Design the shaft of a 1.5 kW servo motor: 21 N m peak, up to 4,000 rpm. Positions in mm from the mounting face, negative toward the output.

| Neighbour | Bore | From, to |
|---|---|---|
| Reducer's input gear, 6 x 6 x 25 key, held by an M6 end screw | 22 | −45, −12 |
| Lip seal | 25 | −7, 0 |
| Front bearing, locates the shaft | 25 | 3, 18 |
| Magnet rotor, bonded | 34 | 34, 104 |
| Rear bearing | 20 | 120, 134 |
| Brake hub, bonded, 6 x 6 x 16 key, 12 N m | 18 | 143, 165 |
| Encoder hub, bonded | 10 | 174, 192 |

The rotor goes on from the rear, against a stop. The seal runs in grease for the motor's life. 200 a year.

The diameters follow the bores; my choices are the shoulders, fits and steel. From a 42 mm collar between 28 and 34 mm, the shaft steps down both ways, so every part slides on from its own end.

The rotor stops on that collar. The front bearing stops on a 32 mm shoulder at 18, the rear one on a 26 mm shoulder at 120. Bearing seats are 0.012 oversize for a light press. Bonded seats are 0.03 undersize to leave room for adhesive. The seal's track, from −12 to 2, is 24.95, so the front bearing slides over it. At the bearing seat's 25.012, the bearing would be pressed across 15 mm of shaft before its seat, and could score the track under the lip.

I use 42CrMo4, turned, keyed, hardened and ground, so the seal's lip does not wear a groove. Sharp inner corners could crack in hardening, and a wheel could not grind right into them. So each shoulder that a part stops on, at −12, 18, 34, 120 and 143, has a relief groove at its foot, 2 mm wide and 0.3 mm deep. The steps have a 0.5 mm radius in their inner corners, all but the 0.03 mm one at the track's end. In the grooves it stands 0.2 mm above the seat, which the bores' chamfers clear, at 0.3 mm or more. The keyways have 0.2 mm along their floors, which clears the keys' chamfers. Torsion in the 22 mm end is only 11 MPa, at the 21.4 mm floor of its groove. The drive key sees 21 ÷ 0.011 = 1.9 kN, about 42 MPa on its flank.

The tip has an M6 thread, 15 deep, for the gear's screw. The shaft ends at 189, for 15 mm of grip in the encoder; overall it is 234 mm long.

CAD program (build123d, mm):

```python
"""Small motor shaft."""

import math
from collections import namedtuple
from build123d import *

LEAD = 0.8  # lead-in chamfers
NIP = 0.03  # goes on a shaft, or comes off a bore, under a large bearing's ring; comes off a keyway
BALL_NIP = 0.012  # the same for ball bearings: k5, and N7 at the motors' front
BOND = 0.03  # comes off a shaft under a bonded hub
TRACK_SLIP = 0.05  # comes off a shaft under its lip seal, so that the front bearing slides over the track
PITCH = {3: 0.5, 4: 0.7, 5: 0.8, 6: 1, 8: 1.25, 10: 1.5, 12: 1.75, 16: 2, 20: 2.5, 24: 3, 25: 1.5}
TAP_DRILL = {3: 2.5, 4: 3.3, 5: 4.2, 6: 5, 8: 6.8, 10: 8.5, 12: 10.2, 16: 14, 20: 17.5, 24: 21, 25: 23.5}
DRILL_POINT = 118
FLIP = Rot(180, 0, 0)
Tapped = namedtuple("Tapped", "spots size depth through", defaults=[False])  # each spot's z points out of its hole
Drilled = namedtuple("Drilled", "spots d depth reamed", defaults=[False])
Sunk = namedtuple("Sunk", "spots d height")  # a flat seat at the spot, cleared this high above it
Seat = namedtuple("Seat", "place steps square", defaults=[False])  # a bore: (diameter, depth) from its mouth inward; square: no lead-in at its shoulders
Track = namedtuple("Track", "place radius start end wide deep")  # a curved slot about the place's z, with its round ends centred at these angles


def polar(radius, angle):
    return radius * math.cos(math.radians(angle)), radius * math.sin(math.radians(angle))


Plug = namedtuple("Plug", "thread body high long")  # an angled socket with its plug
M40_PLUG = Plug(25, 40, 28, 78)
M23_PLUG = Plug(20, 22, 20, 48)
Circlip = namedtuple("Circlip", "thick groove groove_wide lug back hole gap")  # DIN 472
Motor = namedtuple("Motor", "side corners pilot pcd screw flats stator shrink air stack slots poles coil coil_bore front tie front_ties rear_ties "
                            "shaft nose tip key seal front_ball rear_ball spring core brake brake_long brake_pcd brake_screw brake_seat earth_angle plugs power_plug hub clip spokes")
LARGE = Motor(side=180, corners=232, pilot=114.3, pcd=200, screw=12, flats=178, stator=150, shrink=0.25, air=110, stack=168, slots=18, poles=16, coil=9, coil_bore=112, front=20, tie=6, front_ties=172, rear_ties=166,
              shaft=32, nose=15, tip=65, key=(10, 8, 40), seal=(35, 52, 7), front_ball=(35, 72, 17), rear_ball=(25, 52, 15), spring=(51.6, 43.5, 2.4), core=50,
              brake=135, brake_long=42, brake_pcd=120, brake_screw=6, brake_seat=22, earth_angle=30, plugs=40, power_plug=M40_PLUG,
              hub=(88, 8), clip=Circlip(2.5, 75, 2.65, 7.8, 6.4, 3, 9.6), spokes=8)  # 7.5 kW, 48 N m at 15.5 kPa in the air gap
SMALL = Motor(side=130, corners=165, pilot=110, pcd=145, screw=8, flats=128, stator=100, shrink=0.16, air=60, stack=70, slots=12, poles=10, coil=12, coil_bore=66, front=14, tie=5, front_ties=124, rear_ties=117,
              shaft=22, nose=12, tip=45, key=(6, 6, 25), seal=(25, 40, 7), front_ball=(25, 52, 15), rear_ball=(20, 47, 14), spring=(46.6, 39.2, 2.2), core=34,
              brake=90, brake_long=32, brake_pcd=78, brake_screw=4, brake_seat=18, earth_angle=38, plugs=28, power_plug=M23_PLUG,
              hub=(62, 7), clip=Circlip(2, 55, 2.15, 6.7, 4.7, 2.5, 7.6), spokes=0)  # 1.5 kW, 7.2 N m
SHIELD_SPIGOT = 4
REAR_SHIELD = 14
COVER_SPIGOT = 3
COIL_ROOM = 8
SHAFT_LEAD = 0.4
RELIEF = (2, 0.3)  # wide, deep: a groove at the foot of each shoulder that a part stops on, where the grinding wheel runs out
ROOT, KEY_ROOT = 0.5, 0.2  # radii in the inner corners of steps and keyways, against cracks in hardening
BRAKE_KEY = (6, 6, 16)
BRAKE_HUB = 22
ENCODER_LONG = 24
ENCODER_SEAT = 10
COVER_END = 10
COVER_ROOM = 10
KEEPER_SCREW = 10


def profile(points):
    """A half section through (radius, z), to revolve about z."""
    return Face(Wire.make_polygon([(r, 0, z) for r, z in points]))


def stepped(*steps, inside=False, lead=LEAD):
    """(radius, z) along a shaft or bore of steps (diameter, from, to), with its outside corners chamfered."""
    way, points = (1 if inside else -1), []
    for k, (d, low, high) in enumerate(steps):
        for other, z, along in ((k - 1, low, 1), (k + 1, high, -1)):
            rise = (steps[other][0] - d) / 2 * way if 0 <= other < len(steps) else 2 * lead
            cut = min(lead, rise / 2)
            corner = [(d / 2 + way * cut, z), (d / 2, z + along * cut)] if cut > 0 else [(d / 2, z)]
            points += corner[::along]
    return points


def half_section(outside, inside=None):
    return profile(outside + (inside[::-1] if inside else [(0, outside[-1][1]), (0, outside[0][1])]))


def point_of(d):
    return d / 2 / math.tan(math.radians(DRILL_POINT / 2))


def drill_depth(holes):
    return holes.depth + (0 if holes.through else 3 * PITCH[holes.size])


def cutter(feature):
    """What a hole, seat, spot face or track takes away, about its own z."""
    if isinstance(feature, Track):
        with BuildPart() as slot:
            with BuildSketch():
                SlotArc(Edge.make_three_point_arc(*[polar(feature.radius, a) for a in (feature.start, (feature.start + feature.end) / 2, feature.end)]), feature.wide)
            extrude(amount=feature.deep, dir=(0, 0, -1))
        return slot.part
    if isinstance(feature, Seat):
        tops = [0] + [depth for _, depth in feature.steps]
        steps = [(d, -depth, -top) for (d, depth), top in zip(feature.steps, tops)][::-1]
        plain, wall = stepped(*steps, inside=True, lead=0), stepped(*steps, inside=True)
        points = plain[:-1] + wall[-2:] if feature.square else plain[:1] + wall[2:]
    elif isinstance(feature, Sunk):
        points = [(feature.d / 2, 0), (feature.d / 2, feature.height)]
    elif isinstance(feature, Drilled):
        points = [(0, -feature.depth - point_of(feature.d)), (feature.d / 2, -feature.depth), (feature.d / 2, 0)]
    elif feature.through:
        points = [(feature.size / 2, -feature.depth), (feature.size / 2, 0)]
    else:
        core, deep = TAP_DRILL[feature.size], drill_depth(feature)
        points = [(0, -deep - point_of(core)), (core / 2, -deep), (core / 2, -feature.depth), (feature.size / 2, -feature.depth), (feature.size / 2, 0)]
    return Solid.revolve(profile(([(0, points[0][1])] if points[0][0] else []) + points + [(0, points[-1][1])]), 360, Axis.Z)


def machine(*features):
    """Cuts the features from the part that is being built."""
    for feature in features:
        tool = cutter(feature)
        add([tool.moved(spot) for spot in ([feature.place] if isinstance(feature, (Seat, Track)) else feature.spots)], mode=Mode.SUBTRACT)


def key_floor(d, key):
    return d / 2 - key[1] / 2 - key[0] / 10


Stations = namedtuple("Stations", "front_ball stack back rear_ball cover brake encoder top")


def stations(m):
    stack = m.front + COIL_ROOM + m.coil
    back = stack + m.stack + m.coil + COIL_ROOM
    brake = back + REAR_SHIELD + COVER_SPIGOT
    encoder = brake + m.brake_long
    return Stations(m.front + SHIELD_SPIGOT - m.front_ball[2], stack, back, back - SHIELD_SPIGOT, back + REAR_SHIELD, brake, encoder, encoder + ENCODER_LONG + COVER_ROOM + COVER_END)


def end_screw(m):
    return KEEPER_SCREW if m is LARGE else 6


def key_places(m):
    """Each key's seat on the shaft: its z is the way out of the keyway."""
    out = Rot(0, 90, 0)
    return [Pos(key_floor(m.shaft, m.key), 0, 4 + m.key[2] / 2 - m.tip) * out, Pos(key_floor(m.brake_seat, BRAKE_KEY), 0, stations(m).brake + 2 + BRAKE_HUB / 2) * out]


def shaft_steps(m):
    at = stations(m)
    rotor_end, brake_end = at.stack + m.stack + 2, at.brake + BRAKE_HUB + 3
    return [(m.shaft, -m.tip, -m.nose), (m.seal[0] - TRACK_SLIP, -m.nose, at.front_ball - 1), (m.front_ball[0] + BALL_NIP, at.front_ball - 1, m.front + SHIELD_SPIGOT), (m.front_ball[0] + 7, m.front + SHIELD_SPIGOT, at.stack - 6), (m.core + 8, at.stack - 6, at.stack),
            (m.core - BOND, at.stack, rotor_end), (m.rear_ball[0] + 6, rotor_end, at.rear_ball), (m.rear_ball[0] + BALL_NIP, at.rear_ball, at.brake + 2), (m.brake_seat - BOND, at.brake + 2, brake_end),
            (ENCODER_SEAT - BOND, brake_end, at.encoder + ENCODER_LONG - 8)]


def shaft_outside(m):
    """(radius, z) along the shaft with its relief grooves, and a point on each inner corner that is to be rounded."""
    at, steps, (wide, deep) = stations(m), shaft_steps(m), RELIEF
    stops = (-m.nose, m.front + SHIELD_SPIGOT, at.stack, at.rear_ball, at.brake + 2)  # of gear, front bearing, rotor, rear bearing and brake hub
    points, corners = stepped(*steps, lead=SHAFT_LEAD), []
    for (d, _, z), (following, _, _) in zip(steps, steps[1:]):
        r, way = min(d, following) / 2, (-1 if d < following else 1)  # the way leads off the shoulder, along the seat
        if z in stops:
            k = points.index((r, z))
            points[k:k + 1] = [(r - deep, z), (r - deep, z + way * wide / 2), (r, z + way * wide)][::way]
            r -= deep
        if abs(d - following) > 2 * ROOT:  # the step at the track's end is too low for a radius
            corners.append((r, 0, z))
    return points, corners


def key_slot(place, key):
    """What a keyway takes away, rounded along its floor."""
    with BuildPart() as slot:
        with BuildSketch():
            SlotOverall(key[2], key[0] - NIP)
        extrude(amount=key[1])
        fillet(slot.faces().sort_by(Axis.Z)[0].edges(), KEY_ROOT)
    return slot.part.moved(place)


def shaft_end_hole(m):
    return Tapped([Pos(0, 0, -m.tip) * FLIP], end_screw(m), 2 * end_screw(m) + 3)


m = SMALL
outside, corners = shaft_outside(m)

with BuildPart() as rotor:
    revolve(half_section(outside), Axis.Z)
    for corner in corners:
        fillet(rotor.edges().filter_by(GeomType.CIRCLE).sort_by_distance(corner)[0], ROOT)
    for place, key in zip(key_places(m), (m.key, BRAKE_KEY)):
        add(key_slot(place, key), mode=Mode.SUBTRACT)
    machine(shaft_end_hole(m))

result = rotor.part
```
